Two 3 mm plastic covers of a robot meet at an upright seam, and this bracket holds both to the frame at one height. The frame is a 30 mm slotted upright that takes M5 slot nuts in its side face. From that face and its centre line, the seam lies 30 toward the back and the covers' inside about 132 out. The covers lean inward by 9.4 degrees as they rise, and each falls away from the seam by 5 degrees in plan. They have 5 mm holes for M4 screws, 20 on each side of the seam. The covers' weight gives about 15 N, and a person may push with 40 N. Covers come off for service. 40 a year.

The covers meet the bracket on a face that is tilted two ways and bent at the seam. Folding sheet to that shape would take several set-ups; sintered PA12 takes it as drawn.

The pad is 60 long and 10 thick and lies along both covers, so they stay flush. Two 5 mm holes, square to each cover, take melted-in M4 inserts, because bare nylon threads would wear with each service.

From the pad the bracket narrows to the upright as an H section, 24 high, with walls and web of 3. At the foot, 55 N on a 132 lever gives 7.3 N m. Over the two side walls' section modulus of about 576 mm³ that is 13 MPa, roughly a quarter of what PA12 bears.

The foot is 5 thick and 56 high, with M5 screws 40 apart, above and below the beam, where a key reaches them.

CAD program (CadQuery, mm):

```python
"""Low seam bracket right."""

import math
import cadquery as cq

WALL = 3  # covers
DRAFT = 5  # the ends lean in from the seam, which is y = 0 of the robot and y = 30 of this bracket
BOW = 100  # blend across the seam
TOWER_HALF = 299
FLARE_BOTTOM = 212
FLARE_TOP = 980
FLARE_OUT = 72
SEAM_ZS, SEAM_H, SEAM_PAD, SEAM_SCREW = (300, 700, 1000, 1230), 24, (10, 60), 20  # brackets from the frame, to which front and rear shells are screwed at their seam
FOOT, FOOT_SCREWS, BRACKET_PLAY, INSERT_DEPTH = (5, 56), 40, 0.02, 10
PROFILE = 30
FRAME_X = 205
FRAME_FRONT = -30
CLEAR = {3: 3.4, 4: 4.5, 5: 5.5, 6: 6.6, 8: 9}
INSERT_HOLE = 5
SIDES = (-1, 1)  # front and rear, or left and right


def tan(degrees):
    return math.tan(math.radians(degrees))


def flare_half(z):
    return TOWER_HALF + FLARE_OUT * (max(FLARE_TOP - z, 0) / (FLARE_TOP - FLARE_BOTTOM)) ** 2


def slope(curve, z):
    return curve(z + 0.5) - curve(z - 0.5)


def end_wall(y, z, gap):
    """The x of the end wall's inside, less a gap."""
    return flare_half(z) - abs(y) * tan(DRAFT) - (WALL + gap) * math.hypot(1, slope(flare_half, z))


def seam_seats(half):
    """Where the front (-1) or the rear (1) shells lie on the seam brackets, from below and from the left."""
    return [
        cq.Plane(
            origin=(side * end_wall(SEAM_SCREW, z, BRACKET_PLAY), half * SEAM_SCREW, z),
            normal=(side, half * tan(DRAFT), -slope(flare_half, z)),
        )
        for z in SEAM_ZS
        for side in SIDES
    ]


def bracket_foot():
    """Lies on an upright's face, x = 0, with a screw above and below the bracket."""
    return (
        cq.Workplane("YZ")
        .rect(PROFILE - 2 * BRACKET_PLAY, FOOT[1])
        .extrude(FOOT[0])
        .edges("|X")
        .fillet(4)
        .cut(
            cq.Workplane("YZ")
            .rarray(1, FOOT_SCREWS, 1, 2)
            .circle(CLEAR[5] / 2)
            .extrude(FOOT[0])
        )
    )


def seam_bracket(level):
    """An H section from the right front upright to the end wall; its pad leans with the wall and bridges the seam."""
    z, root, half = SEAM_ZS[level], FRAME_X + PROFILE / 2, SEAM_PAD[1] / 2
    lean, back = slope(flare_half, z), end_wall(half, z, 0) - root - SEAM_PAD[0]
    girder = [
        (FOOT[0] - WALL, 1 - PROFILE / 2),
        (back + WALL, -half - FRAME_FRONT),
        (back + WALL, half - FRAME_FRONT),
        (FOOT[0] - WALL, PROFILE / 2 - 1),
    ]
    face = [
        (end_wall(y, z, BRACKET_PLAY) - root - lean * SEAM_H / 2, y - FRAME_FRONT)
        for y in (-half, -BOW / 10, BOW / 10, half)
    ]
    outline = [(face[0][0] - SEAM_PAD[0], face[0][1]), *face, (face[-1][0] - SEAM_PAD[0], face[-1][1])]
    pad = cq.Solid.extrudeLinear(
        cq.Wire.makePolygon([cq.Vector(x, y, -SEAM_H / 2) for x, y in outline], close=True),
        [],
        cq.Vector(lean * SEAM_H, 0, SEAM_H),
    )

    bracket = (
        cq.Workplane("XY")
        .polyline(girder)
        .close()
        .extrude(SEAM_H / 2, both=True)
        .union(cq.Workplane(obj=pad))
    )
    for bottom in (WALL / 2, -SEAM_H - WALL / 2):
        bracket = bracket.cut(
            cq.Workplane("XY", origin=(0, 0, bottom))
            .polyline(girder)
            .close()
            .offset2D(-WALL, "intersection")
            .extrude(SEAM_H)
        )
    bracket = bracket.union(bracket_foot())
    for s in SIDES:
        bracket = bracket.cut(
            cq.Workplane(seam_seats(s)[2 * level + 1])
            .circle(INSERT_HOLE / 2)
            .extrude(INSERT_DEPTH - 1, both=True)
            .translate((-root, -FRAME_FRONT, -z))
        )
    return bracket


result = seam_bracket(0)
```
